On each machine, four rubber hand grips need a neat ring at the inner end to stop them creeping along the tube. That makes 1,200 rings a year.

The tube is painted steel, 25 mm outside before paint. The grip is 33 mm outside. Two of the rings go on a handrail, and have to be pushed along it after painting, past bends of 70 mm centreline radius. The others slide onto straight handles. A ring must stay where it is put when a user pulls hard on the grip, and must come off again when the rubber is replaced. An M5 × 5 set screw is in stock.

Hands rest against it all day, with sweat and disinfectant, and members see it at close range.

The bends decide the length. A straight ring of length L needs about L²/(8 × 57.5) mm of extra bore to pass the bent tube. At 10 mm long that is 0.2 mm, which a 25.5 mm bore allows with room for paint. At 20 mm it would be 0.9 mm, and the ring would jam.

I turn it from 6061-T6 aluminium bar and polish it: it needs no coating that could chip, and stands sweat. The outside is 35 mm, so it covers the end of the 33 mm grip by 1 mm all round. Both outer edges have 1 mm chamfers for the hand.

The wall is 4.75 mm, which just takes the M5 × 5 set screw: it grips the tube with its outer end about flush. One tapped hole in the middle of the width is enough, and makes the ring removable.

CAD program (CadQuery, mm):

```python
"""Grip ring."""

import cadquery as cq

HANDLE_D = 25
RING_D = 35
RING_L = 10
RING_BORE = HANDLE_D + 0.5
SET_SCREW_D, SET_SCREW_DEPTH = 5, 10  # tap through
CHAMFER = 1

ring = (
    cq.Workplane("XY")
    .circle(RING_D / 2)
    .extrude(RING_L)
    .edges("%CIRCLE")
    .chamfer(CHAMFER)
    .faces(">Z")
    .workplane()
    .hole(RING_BORE)
)

set_screw = (
    cq.Workplane("YZ", origin=(RING_D / 2, 0, RING_L / 2))
    .circle(SET_SCREW_D / 2)
    .extrude(-SET_SCREW_DEPTH)
)

result = ring.cut(set_screw)
```
